Roughness down to Ra 0.05 µm is measured against a small foot that slides on the work round the stylus. Design that foot. It carries 0.3 N at up to 1 mm/s, on anything from soft aluminium to hardened steel, often wet with coolant. On the finest faces the peaks are about 0.1 mm apart, and it must ride on them without sinking between.

Heights are from the work, on the stylus axis. The head offers a flat at 4.6 mm with a 2.8 hole through a 0.7 wall; above it a lever comes down to 6.0. The stylus tapers from 0.8 mm in diameter at 6.2 to 0.3 near its tip. Pushed fully in, the tip moves 0.3 sideways.

The foot passes through a slot 9 wide in the instrument's sole. Off the work it hangs 1.2 below the sole, and people will slide it over the edge of a part. We need 2,000 a year.

The foot is the datum for every reading, so it must neither wear nor rust. 440C stainless can be turned soft, then hardened, ground and polished.

Its crown has a radius of 48 mm. Between peaks 0.1 mm apart an unbroken curve of that radius sinks 0.03 µm (0.1² / (8 x 48)); a 5 mm radius would sink 0.25, five times the finest Ra. The crown is about 2.5 mm across and runs through an R0.8 blend into a cone, so its outer rim doesn't dig into soft work.

The cone rises to 1.8 mm. Hanging 1.2 below the sole, the foot therefore meets the edge of a part with its slope and is lifted. The body is 7.5 in diameter, 0.75 clear in the slot.

The stylus comes out through a 1 mm hole in the middle: 0.15 for half the tip and 0.3 for its sideways movement fit within the 0.5 radius. Above, the bore opens to 1.5 for the thicker shank. A 2.75 spigot, 0.9 high, centres the foot in the head, and its shoulder squares it on the flat.

The stylus hole takes away the middle of the crown, so the foot bears close round the hole. A sharp edge there would scratch soft aluminium and wear, so it is rounded to R0.2.

Rounding alone doesn't stop the foot sinking between peaks once it leans along its travel. An arc that started level on the axis would leave the rounding, 0.7 from the axis, at a slope of 0.0146 (0.7 / 48), so at a lean of 0.1°, or 0.0017, the foot would drop by up to 0.15 µm (100 µm x 0.0017 x 0.0129 / 0.0146), three times the finest Ra. The 48 mm arc therefore starts level at 0.7 from the axis, where the rounding ends, and the two are polished together. From there to the blend runs a ring of crown about 0.5 wide. At that lean the foot bears on it 0.78 from the axis (0.7 + 48 x 0.0017), and the 0.03 µm holds.

The model, in build123d:

```python
"""Skid: the foot round the stylus. z = 0 lies on the stylus axis, 6.8 mm above the work; z points up."""

from math import sqrt
from build123d import *

PICKUP_H = 6.8
SKID_D, SKID_FACE_D, SKID_CONE, SKID_R, SKID_BLEND, SKID_FOOT = 7.5, 3, 1.8, 48, 0.8, -PICKUP_H
SKID_SEAT_D, SKID_SEAT_Z, SKID_TOP, SKID_BORE, STYLUS_HOLE, MOUTH_L, MOUTH_R = 2.8, -2.2, -1.3, 1.5, 1, 1, 0.2
BOND = 0.05
DOWN = (Align.CENTER, Align.CENTER, Align.MAX)
CUT = Mode.SUBTRACT


def turned(points, axis=Axis.Z):
    """A solid of revolution from (radius, length) points."""
    with BuildPart() as part:
        with BuildSketch(Plane.XZ):
            Polygon(*(p if axis == Axis.Z else p[::-1] for p in points), align=None)
        revolve(axis=axis)
    return part.part


def drilled(d, depth, tap=0, tap_depth=0):
    """The room of a blind hole along -z with its drill point; a thread is plain at its major diameter."""
    mouth = [(tap / 2, 0), (tap / 2, -tap_depth), (d / 2, -tap_depth)] if tap else [(d / 2, 0)]
    return turned([(0, 0), *mouth, (d / 2, -depth), (0, -depth - 0.3 * d)])


def skid_crown():
    """From the stylus hole outward: rounded mouth, crown, blend and lead-in cone, as radius and height."""
    face, hole = SKID_FACE_D / 2, STYLUS_HOLE / 2
    start = hole + MOUTH_R  # the crown starts level where the rounding ends
    with BuildSketch() as section:
        with BuildLine():
            mouth = TangentArc((hole, SKID_FOOT + MOUTH_R), (start, SKID_FOOT), tangent=(0, -1))
            crown = TangentArc((start, SKID_FOOT), (face, SKID_FOOT + SKID_R - sqrt(SKID_R**2 - (face - start) ** 2)), tangent=(1, 0))
            Polyline(crown @ 1, (SKID_D / 2, SKID_FOOT + SKID_CONE), (SKID_D / 2, SKID_SEAT_Z), (hole, SKID_SEAT_Z), mouth @ 0)
        make_face()
        fillet(section.vertices().sort_by(Axis.Y)[1], SKID_BLEND)
    return section.sketch


with BuildPart() as skid:
    revolve(Plane.XZ * skid_crown())
    with Locations((0, 0, SKID_TOP)):  # spigot and bore
        Cylinder((SKID_SEAT_D - BOND) / 2, SKID_TOP - SKID_SEAT_Z, align=DOWN)
        add(drilled(SKID_BORE, SKID_TOP - SKID_FOOT - MOUTH_L), mode=CUT)

result = skid.part
```
